- Fits on the free lower end of the lift screw in a placement head, and keeps the ball nut from running off and spilling its balls while the head is serviced.
- The screw ends in a plain tip, 5.97 mm in diameter and 4 mm long, below an 8 mm thread.
- The nut's bore is 8.06 mm.
- In service the nut stays over 20 mm away, so the cap sees only handling loads.
- It turns with the screw at up to 3,000 rpm, reversing at each stroke.
- Nothing else comes within 10 mm of the screw's axis.
- 800 a year; indoors, lightly greased.

All this piece has to do is be larger than the nut's bore and stay on. A plain ring does both. Its outside is 10 mm, which overlaps the 8.06 mm bore by about 1 mm all round and stays well inside the free space.

The bore is 6 mm, leaving 0.03 mm on the tip's diameter. That is a good gap for retaining compound, which is enough since no load reaches the cap in service. A set screw would need a thicker wall and would unbalance it. The length equals the 4 mm tip, so the ring ends flush.

It is turned from free-cutting steel bar and blackened against rust. All edges are broken by 0.3 mm, which also helps the ring onto the tip.

The model, in build123d:

```python
"""Screw cap."""

from build123d import *

LEAD_IN = 0.3
TIP_D, TIP_L = 6, 4
CAP_D = 10


def outline(corners):
    """A closed outline through (x, y) or (x, y, radius), as a face."""
    with BuildSketch() as sketch:
        Polygon(*[c[:2] for c in corners], align=None)
        for x, y, radius in (c for c in corners if len(c) > 2):
            fillet(sketch.vertices().sort_by_distance((x, y, 0))[0], radius)
    face = sketch.face()
    return face if face.normal_at().Z > 0 else -face


def turned(profile):
    """A body of revolution about z through (diameter, z)."""
    with BuildPart() as part:
        revolve(Plane.XZ * outline([(d / 2, *rest) for d, *rest in profile]), Axis.Z)
    return part.part


def bush(bore, outside, length, edge=LEAD_IN):
    """The profile of a plain ring with broken edges."""
    return [(bore, edge), (bore + 2 * edge, 0), (outside - 2 * edge, 0), (outside, edge),
            (outside, length - edge), (outside - 2 * edge, length), (bore + 2 * edge, length), (bore, length - edge)]


SCREW_CAP = bush(TIP_D, CAP_D, TIP_L)
profile = SCREW_CAP

with BuildPart() as part:
    add(turned(profile))

result = part.part
```
